- Drives the tilt of a small drone camera from a servo.
- Mates with an acetal wheel: 32 teeth, module 0.5, 20° pressure angle, 2.2 mm wide. Axes are 15 mm apart.
- Servo shaft: 3.9 mm across with two flats 3.0 mm apart, 2.2 mm long. A lid beyond it keeps the gear from coming off.
- Torque: up to 25 mN·m. The camera moves slowly, through 90°.
- Total play between the teeth: about 0.15 mm, to run free at 0 to 40 °C and in damp air.
- Light and quiet, without service. 100,000 a year.

The centre distance leaves 2 x 15 - 16 = 14 mm of pitch diameter, so the gear has 28 teeth of module 0.5. At 25 mN·m the teeth carry 25 / 7 = 3.6 N, or roughly 9 MPa at the root over 2.2 mm of width. Plastic is ample.

PA6 runs against the acetal wheel, because unlike plastics wear less on each other than a like pair. Nylon swells in damp air: from dry to 80% humidity by some 1.2%, or 0.08 mm on 7 mm of radius. Between the flanks that takes 2 x 0.08 x tan 20° = 0.06 mm of the play. The tips grow by 0.09 mm and have 0.125 mm to the wheel's roots, so the pair still runs free. Each gear's teeth are thinned by half of the 0.15 mm.

The bore follows the shaft's two flats and is 0.02 mm tighter on each side, so it presses on and needs no screw. A ring-shaped recess between hub and rim leaves a web of 1.1 mm. That saves weight and evens the wall, so the moulded teeth stay round.

CAD program (build123d, mm):

```python
"""Tilt pinion."""

import math
from build123d import *

DRAFT = 1.0
FINE_DRAFT = 0.6
MODULE = 0.5
PINION_TEETH = 28
SERVO_WAY = 22
GEAR_X = (11.7, 13.9)
BACKLASH = 0.15


def polar(r, angle, at=(0, 0)):
    return (at[0] + r * math.cos(math.radians(angle)), at[1] + r * math.sin(math.radians(angle)))


def tan(angle):
    return math.tan(math.radians(angle))


def peg(at, root, tip, d, lean=FINE_DRAFT):
    """A round boss or cored hole along z, d across at its tip and wider toward its root."""
    plane = Plane((*at, root), z_dir=(0, 0, tip - root))
    return Solid.make_cone(d / 2 + abs(tip - root) * tan(lean), d / 2, abs(tip - root), plane)


def drawn(sketch, root, tip, lean=DRAFT):
    """The sketch at z = root, drawn to z = tip, narrowing by its draft."""
    with BuildPart() as solid:
        extrude(Pos(0, 0, root) * sketch, abs(tip - root), dir=(0, 0, tip - root))
        if lean:
            sides = [f for f in solid.faces() if abs(f.normal_at().Z) < 0.5]
            draft(sides, Plane((0, 0, root), z_dir=(0, 0, tip - root)), lean)
    return solid.part


def gear_outline(teeth):
    """Involute teeth of 20 degrees; one points along +x."""
    pitch = MODULE * teeth / 2
    base, tip, root = pitch * math.cos(math.radians(20)), pitch + MODULE, pitch - 1.25 * MODULE
    involute = lambda r: math.sqrt(max((r / base) ** 2 - 1, 0)) - math.acos(min(base / r, 1))
    half = lambda r: math.degrees((math.pi * MODULE / 2 - BACKLASH / 2) / (2 * pitch) + involute(pitch) - involute(r))
    with BuildSketch() as sketch:
        with BuildLine():
            for k in range(teeth):
                a = 360 * k / teeth
                for s in (1, -1):
                    ThreePointArc([polar(r, a + s * half(r)) for r in (root, pitch, tip)])
                Line(polar(tip, a - half(tip)), polar(tip, a + half(tip)))
                Line(polar(root, a + half(root)), polar(root, a + 360 / teeth - half(root)))
        make_face()
    return sketch.sketch


def spline_outline(play=0.0):
    with BuildSketch() as sketch:
        Circle(1.95 + play)
        Rectangle(3.0 + 2 * play, 5, mode=Mode.INTERSECT)
    return sketch.sketch


with BuildPart() as pinion:
    add(drawn(Rot(0, 0, SERVO_WAY + 180 + 180 / PINION_TEETH) * gear_outline(PINION_TEETH), *GEAR_X, 0))
    add(peg((0, 0), GEAR_X[1] + 1, GEAR_X[0] + 1.1, 10.4, 2) - peg((0, 0), GEAR_X[0], GEAR_X[1] + 2, 6.0), mode=Mode.SUBTRACT)
    add(drawn(spline_outline(-0.02), GEAR_X[0] - 1, GEAR_X[1] + 1, 0), mode=Mode.SUBTRACT)

result = pinion.part
```
